- Job: backs up the spring that tensions a hoist chain, and holds the sensor that watches the tensioner.
- Datum: the spring's vertical axis, the rear face of two stacked beams, and the joint between them. The lower beam is 120 mm high, the upper 80 mm, and their faces are flush.
- The spring is 40 mm across, with its axis 25 mm behind the face. An M8 jack screw presses on it from above; the screw's tip is 21 mm below the joint.
- The spring pushes up with 440 N, and 1280 N at full stroke.
- The sensor, M12 x 60 mm, lies level, 156 mm below the joint and 25 mm behind the face. Its tip is 32.5 mm to the right of the axis. It must follow the chain's wear 13 mm downward.
- Dusty hall; 20 a year.

Spring and sensor have to keep their places relative to each other, so one folded strip carries both. It is 50 mm wide and 8 mm thick, in S235, laser-cut and bent once into an angle, and welded by its edge to both beams.

The short leg lies above the spring. An M8 thread tapped straight through it takes the jack screw; 8 mm is one diameter of thread, ample for 1280 N. The spring's push acts 25 mm from the weld, which makes 32 N m. Even if only the 52 mm of flat length counts, that is 58 MPa.

The long leg hangs down beside the spring, 42 mm from its axis, which leaves room for the sensor's inner nut before its tip. A slot 12.5 mm wide lets the sensor move 13 mm down as the chain wears. Below the slot 13 mm of plate remains, so the leg stays closed and stiff round it.

CAD program (build123d, mm):

```python
"""Spring bracket. Bears the jack screw over the spring, and the chain sensor in a slot, down which it follows the chain's wear.

Drawn upside down: z points down along the spring's axis, from the top of the short leg, 17 mm above the joint between the beams.
The beams' rear face lies at y = 25.
"""

from collections import namedtuple
from math import cos, pi, radians, sin
from build123d import *

RIGHT = (1, 0, 0)
REAR = (0, 1, 0)
FRONT = (0, -1, 0)
UP = (0, 0, 1)
DOWN = (0, 0, -1)
SIDES = (-1, 1)
STANDING = (Align.CENTER, Align.CENTER, Align.MIN)
Tube = namedtuple("Tube", "w h wall")  # EN 10219 hollow section with a corner radius of twice the wall, or a channel or angle
Bore = namedtuple("Bore", "kind d at along depth")  # drill, tap or blind (tapped)
Chain = namedtuple("Chain", "pitch roller height width tooth rows teeth tip_d")
PITCH = {3: 0.5, 4: 0.7, 6: 1, 8: 1.25, 10: 1.5, 12: 1.75, 14: 2, 16: 2, 20: 2.5, 25: 1.5}  # M25 x 1.5 is the conduit thread of EN 60423
CLEAR = {3: 3.4, 4: 4.5, 5: 5.5, 6: 6.6, 8: 9, 10: 11, 12: 13.5, 16: 17.5}
VENT_D = 6
TOWER_W = 1760
REAR_Y = 820
POST = Tube(80, 80, 3)
REAR_POST = Tube(80, 100, 4)
RAIL = Tube(60, 60, 3)
FLAT_T = 8
MID_BEAM_Z = 2375
MID_RAIL_Z = 2600
STUD_DY = 72
FLOOR_T = 20
FLOOR_HOLE_D = 14
FLOOR_HOLE_AT = (42, 95)
POST_X = (TOWER_W - POST.w) / 2
INNER_X = TOWER_W / 2 - POST.w
INNER_REAR = REAR_Y - REAR_POST.h
FLAT_Z = MID_RAIL_Z - RAIL.h / 2
GUIDE = Tube(65, 30, 6)
GUIDE_LUG_T = 12
STOP_T = 20
BUFFER_X = 753
GUIDE_Y = INNER_REAR + GUIDE.w / 2
HOIST_CHAIN = Chain(25.4, 15.88, 21, 36, 16, (0,), 18, 157)  # ISO 606 16B-1
HOIST_R = HOIST_CHAIN.pitch / 2 / sin(pi / HOIST_CHAIN.teeth)
HOIST_X, HOIST_Y, HOIST_Z = -HOIST_R, 782.5, 3720
HOIST_PLATE_Z = 3560
SHEET_T, GUARD_W, GUARD_Y = 2, 184, 744
TOP_GUARD_FOOT = 33
TOP_GUARD_SCREW = (112, 70)
LOW_GUARD_DEPTH = 58
GUARD_TAB_L = 14
TENSION_T = 12
TENSION_FOOT_Z = 1055
SPRING_D = 40
SPRING_BRACKET_W, SPRING_BRACKET_Z, SPRING_BRACKET_REACH, SPRING_BRACKET_DROP, SPRING_BRACKET_BEND = 50, 1232, 46, 205, 10
CHAIN_SENSOR_D = 12
CHAIN_SENSOR_Z = TENSION_FOOT_Z + 4
CHAIN_SENSOR_SLOT = 13
IDLER_W = 24
TENSION_Y = REAR_Y - TENSION_T
AXLE_COLLAR_L = TENSION_Y - HOIST_Y - IDLER_W / 2
AXLE_SLEEVE_L = HOIST_Y - IDLER_W / 2 - GUARD_Y - SHEET_T
AXLE_L = AXLE_COLLAR_L + IDLER_W + AXLE_SLEEVE_L - 1
BEAM = Tube(70, 70, 4)
LOWER_Z = 1540
ARM_X = 625
SIDE_X = 741
SIDE_T = 12
ROLLER_Z = (1370, 2130)
ROLLER_SCREWS = [(a * 15, b * 20) for a in SIDES for b in SIDES]
ROLLER_LEAN = 0.25
ROLLERS = [(GUIDE_Y - k * ROLLER_LEAN, z) for k, z in zip(SIDES, ROLLER_Z)]
LUG_T = 20
ANCHOR_DX = 30
ANCHOR_DZ = 35
ANCHOR_H = 40
ANCHOR_PIN_D = 8.4
ANCHOR_SCREWS = [(a * ANCHOR_DX, b * ANCHOR_DZ) for a in SIDES for b in SIDES]
BEAM_UNDER = LOWER_Z - BEAM.h / 2
SHAFT_D, SHAFT_WALL, SHAFT_Z = 48.3, 4, 1465  # EN 10220 tube
BUSH_L = 20
BALL_L = 25
JOURNAL_IN = 12
COLLAR_L = 22
HANGER_L = 50
HANGER_Y = (-490, 716)
HANGER_DX = 19
HOOK_LEAN = 15
LEVER_L = 220
LEVER_T = 20
CYLINDER_OUT = 460
HANGER_RISE = BEAM_UNDER - SHAFT_Z
BALL_OUT = (BALL_L - BUSH_L) / 2
COLLAR_Y = [y - k * (HANGER_L / 2 + BALL_OUT) for k, y in zip(SIDES, HANGER_Y)]
SHAFT_FRONT, SHAFT_REAR = COLLAR_Y[0] + COLLAR_L, COLLAR_Y[1] - COLLAR_L
SHAFT_L = SHAFT_REAR - SHAFT_FRONT
LEAN_SIN, LEAN_COS = sin(radians(HOOK_LEAN)), cos(radians(HOOK_LEAN))
PIN_X, PIN_Z = ARM_X - LEVER_L * LEAN_SIN, SHAFT_Z + LEVER_L * LEAN_COS
PIVOT_X = PIN_X - CYLINDER_OUT
SENSOR_RAIL_T = 4
SENSOR_RAIL_X = 120
SENSOR_RAIL_Z = 2355
SENSOR_RAIL_FOOT = 60
SENSOR_RAIL_SCREW_Y = 860
TOP_SENSOR_Z = 3650
TOP_SENSOR_DZ = 20
TOP_SENSOR_REACH = 64
SENSOR_ROD_D = 14
SENSOR_PAD_T = 15
SWITCH_GAP = 12
SWITCH_DX = 15
TOP_SENSOR_X = -SIDE_X - SIDE_T - SWITCH_GAP - TOP_SENSOR_REACH
TROUGH = Tube(35, 35, 2)
TROUGH_X = 714
TROUGH_Z = 2240
TROUGH_SCREW_Z = (MID_BEAM_Z, 3585)
CONDUIT_D = 28
TROUGH_CORNER = CONDUIT_D / 2 + TROUGH.wall
LEG_PLATE_T = 20
WHEEL_BOLT_HOLE = 10.5
DRIVE_Z = 775
SNUB_DX = 102
SNUB_Z = 850
APRON_T = 15
BEARING_BOLTS = 117
HOOD_W = 400
HOOD_H = 250
CHAIN_GUARD_WING = 78
STOP_SENSOR_TILT = 45
STOP_SENSOR_DX = 12.7
STOP_SENSOR_OUT = 31
STOP_BRACKET_T = 3
STOP_BRACKET_LEGS = (50, 115)


def at(x=0, y=0, z=0, up=UP, across=None):
    """A place whose z points along up and whose x points along across."""
    return Plane((x, y, z), across or (REAR if abs(up[0]) == 1 else RIGHT), up).location


def drill(bores):
    """Cuts holes in the piece that is being built."""
    for kind, d, start, along, depth in bores:
        with Locations(at(*start, along)):
            Cylinder(d / 2, depth, align=STANDING, mode=Mode.SUBTRACT)
            if kind == "blind":
                Cylinder((d - PITCH[d]) / 2, depth + 3 * PITCH[d], align=STANDING, mode=Mode.SUBTRACT)


def plate_bores(kind, d, thickness, points):
    return [Bore(kind, d, (x, y, thickness), DOWN, thickness) for x, y in points]


def fold_section(corners, thickness, radius, y):
    """The section of a folded sheet at y, from the corners (x, z) of its middle line."""
    with BuildSketch(Plane.XZ.offset(-y)) as section:
        with BuildLine():
            middle = FilletPolyline(*corners, radius=radius + thickness / 2, mode=Mode.PRIVATE)
        for edge in middle.edges():
            across = [(edge % u).rotate(Axis.Z, 90) * thickness / 2 for u in (0, 0.5, 1)]
            skins = [[edge @ u + n * k for u, n in zip((0, 0.5, 1), across)] for k in SIDES]
            with BuildLine():
                for a, b, c in skins:
                    Line(a, c) if edge.geom_type == GeomType.LINE else ThreePointArc(a, b, c)
                Line(skins[0][0], skins[1][0])
                Line(skins[0][2], skins[1][2])
            make_face()
    return section.sketch


BORES = {
    "floor_plate": plate_bores("tap", 16, FLOOR_T, [(0, k * STUD_DY) for k in SIDES]) + plate_bores("drill", FLOOR_HOLE_D, FLOOR_T, [(k * FLOOR_HOLE_AT[0], k * FLOOR_HOLE_AT[1]) for k in SIDES]),
    "sensor_pad": plate_bores("tap", SENSOR_ROD_D, SENSOR_PAD_T, [(0, 0)]),
    "sensor_flat": plate_bores("tap", 4, FLAT_T, [(TOP_SENSOR_X + POST_X, TOP_SENSOR_Z + k * TOP_SENSOR_DZ - FLAT_Z) for k in SIDES]),
    "hoist_plate": plate_bores("tap", 6, FLAT_T, [(HOIST_X + k * TOP_GUARD_SCREW[0], TOP_GUARD_SCREW[1]) for k in SIDES] + [(TROUGH_X, TROUGH_SCREW_Z[1] - HOIST_Z)]),
    "hoist_flange": plate_bores("tap", 6, FLAT_T, [(SENSOR_RAIL_X, SENSOR_RAIL_SCREW_Y - REAR_Y - FLAT_T)]),
    "stop_plate": plate_bores("tap", 10, STOP_T, [(BUFFER_X - INNER_X, 0)]),
    "switch_bracket": plate_bores("tap", 4, FLAT_T, [(k * SWITCH_DX, 0) for k in SIDES]),
    "post_boss": [Bore("blind", 12, (0, 0, 0), UP, 24)],
    "stand_off": [Bore("blind", 4, (0, 0, 0), UP, 10)],
    "guide_lug": plate_bores("drill", CLEAR[12], GUIDE_LUG_T, [(0, 0)]),
    "spring_bracket": [Bore("tap", 8, (0, 0, 0), UP, FLAT_T)],
    "sensor_rail": [],
    "idler_axle": [Bore("blind", 10, (0, 0, AXLE_L), DOWN, 25)],
    "side_plate": plate_bores("drill", CLEAR[8], SIDE_T, [(y + dy - GUIDE_Y, z + dz - LOWER_Z) for y, z in ROLLERS for dy, dz in ROLLER_SCREWS]),
    "lug_plate": (plate_bores("tap", 16, LUG_T, [(s * PIVOT_X, PIN_Z - LOWER_Z) for s in SIDES])
                  + plate_bores("tap", 12, LUG_T, ANCHOR_SCREWS)),
    "chain_anchor": plate_bores("drill", CLEAR[12], ANCHOR_H, ANCHOR_SCREWS) + plate_bores("drill", ANCHOR_PIN_D, ANCHOR_H, [(0, k * 1.5 * HOIST_CHAIN.pitch) for k in SIDES]),
    "conduit_bracket": plate_bores("tap", 25, FLAT_T, [(0, 0)]),
    "cable_trough": [Bore("drill", CLEAR[6], (TROUGH_CORNER, 0, z - TROUGH_Z), REAR, TROUGH.wall) for z in TROUGH_SCREW_Z],
    "conduit_foot": plate_bores("tap", 25, FLAT_T, [(0, 0)]),
    "hanger": [Bore("blind", 8, (k * HANGER_DX, HANGER_RISE, HANGER_L / 2), FRONT, 14) for k in SIDES],
    "hook_shaft": [Bore("drill", VENT_D, (0, -SHAFT_D / 2, z), REAR, SHAFT_WALL + 1) for z in (JOURNAL_IN + VENT_D, SHAFT_L - JOURNAL_IN - VENT_D)],  # drains for plating
    "rear_journal": [Bore("blind", 10, (0, 0, 0), UP, 23)],
    "lever": plate_bores("tap", 16, LEVER_T, [(LEVER_L, 0)]),
    "leg_plate": plate_bores("tap", 20, LEG_PLATE_T, [(0, 0)]),
    "torque_tab": [Bore("blind", 10, (0, 0, 0), UP, 20)],
    "jack_lug": plate_bores("tap", 8, FLAT_T, [(0, 0)]),
    "stop_bracket": [Bore("tap", 3, (-STOP_BRACKET_T / 2, k * STOP_SENSOR_DX * cos(radians(STOP_SENSOR_TILT)), STOP_SENSOR_OUT + k * STOP_SENSOR_DX * sin(radians(STOP_SENSOR_TILT))),
                          RIGHT, STOP_BRACKET_T) for k in SIDES],
    "apron": plate_bores("tap", 14, APRON_T, [(k * BEARING_BOLTS / 2, 0) for k in SIDES]) + plate_bores("drill", WHEEL_BOLT_HOLE, APRON_T, [(-SNUB_DX, SNUB_Z - DRIVE_Z)]),
}
GUARD_HALF, GUARD_DEEP, HOOD_HALF = (GUARD_W - SHEET_T) / 2, REAR_Y - GUARD_Y - SHEET_T / 2, (HOOD_W - SHEET_T) / 2
SENSOR_RAIL_L = HOIST_PLATE_Z - SENSOR_RAIL_T / 2 - SENSOR_RAIL_Z


def u_fold(half, depth):
    return [(-half, depth), (-half, SHEET_T / 2), (half, SHEET_T / 2), (half, depth)]


FOLDS = {
    "top_guard": ([(-GUARD_HALF - TOP_GUARD_FOOT, GUARD_DEEP), *u_fold(GUARD_HALF, GUARD_DEEP), (GUARD_HALF + TOP_GUARD_FOOT, GUARD_DEEP)], SHEET_T, SHEET_T),
    "low_guard": (u_fold(GUARD_HALF, LOW_GUARD_DEPTH + GUARD_TAB_L), SHEET_T, SHEET_T),
    "hood": (u_fold(HOOD_HALF, HOOD_H), SHEET_T, SHEET_T),
    "chain_guard": (u_fold(HOOD_HALF, CHAIN_GUARD_WING), SHEET_T, SHEET_T),
    "spring_bracket": ([(-SPRING_D / 2, FLAT_T / 2), (SPRING_BRACKET_REACH, FLAT_T / 2), (SPRING_BRACKET_REACH, SPRING_BRACKET_DROP)], FLAT_T, SPRING_BRACKET_BEND),
    "stop_bracket": ([(0, STOP_BRACKET_LEGS[0]), (0, STOP_BRACKET_T / 2), (STOP_BRACKET_LEGS[1], STOP_BRACKET_T / 2)], STOP_BRACKET_T, STOP_BRACKET_T),
    "sensor_rail": ([(0, SENSOR_RAIL_T / 2), (SENSOR_RAIL_L, SENSOR_RAIL_T / 2), (SENSOR_RAIL_L, SENSOR_RAIL_FOOT)], SENSOR_RAIL_T, SENSOR_RAIL_T),
}

with BuildPart() as bracket:
    extrude(fold_section(*FOLDS["spring_bracket"], -SPRING_BRACKET_W / 2), SPRING_BRACKET_W, dir=REAR)
    with BuildSketch(Plane.YZ.offset(SPRING_BRACKET_REACH)):
        with Locations((0, SPRING_BRACKET_Z - CHAIN_SENSOR_Z + CHAIN_SENSOR_SLOT / 2)):
            SlotCenterToCenter(CHAIN_SENSOR_SLOT, CHAIN_SENSOR_D + 0.5, rotation=90)
    extrude(amount=FLAT_T, both=True, mode=Mode.SUBTRACT)
    drill(BORES["spring_bracket"])

result = bracket.part
```
